The cutter head of a gear shaping machine swings on two trunnions, each in a taper roller bearing. A ring on each trunnion has to set how tightly the bearings run.

- The ring sits between the bearing's inner ring and the trunnion's shoulder. Nominally that gap is 4 mm, but castings and bearings add up differently on every machine.
- Trunnion seat 40.015 mm; shoulder 52 mm in diameter.
- The bearing's inner ring has a flat face from 43 to 59 mm.
- Play along the trunnions would show in full at the cutter, so there must be none.
- Worst load, taken high: 6 kN along the trunnions on one ring, as much as the whole cutting force.
- The head swings by less than 0.1°, up to 30 times a second. The ring itself stands still, in oil.
- The setting must not drift in service.
- Yearly need: 60.

Taper rollers lose their play when their inner rings are pushed together, and here the ring's thickness decides how far. A threaded adjuster could creep under 30 swings a second. A solid ring cannot, so I turn it from C45 and grind it to the thickness measured at assembly, nominally 4 mm.

The bore is 40.2 mm. That slides over the 40.015 mm seat without force, so the ring can be taken off, ground again and refitted while the preload is being found. The outside is 52 mm, like the shoulder, so the shoulder backs it right to its edge.

Against the bearing it bears from 43 to 52 mm, an area of 671 mm². Even 6,000 N on one ring makes only 6,000 / 671 = 9 MPa, so the steel needs no hardening. The ring is the same on both sides and fits either trunnion.

The bore has a 1 mm chamfer at both ends, because the trunnion has no undercut at its shoulder. A turning tool leaves a small radius in that corner, commonly 0.4 or 0.8 mm, and sharp edges would clear the seat by only 0.09 mm all round. The radius would hold the ring off the shoulder, and the setting would drift as the edge bedded in. The chamfer clears a radius of up to 1 mm. It reaches out to 42.2 mm, so the bearing's face, which starts at 43 mm, loses no support. Grinding the faces shortens the chamfers, so one that falls below 0.8 mm is turned back to 1 mm.

The model, in FreeCAD:

```python
"""Pivot preload ring."""

import FreeCAD as App
import Part
from FreeCAD import Vector

PIVOT_BEARING = (40, 80, 19.75)
PRELOAD_RING_T = 4

outside = 52
bore = PIVOT_BEARING[0] + 0.2
thick = PRELOAD_RING_T
chamfer = 1  # clears the corner radius at the trunnion's shoulder

ring = Part.makeCylinder(outside / 2, thick).cut(Part.makeCylinder(bore / 2, thick + 2, Vector(0, 0, -1)))
bore_edges = [edge for edge in ring.Edges if isinstance(edge.Curve, Part.Circle) and abs(edge.Curve.Radius - bore / 2) < 0.01]
ring = ring.makeChamfer(chamfer, bore_edges)

result = ring
Part.show(result)
```
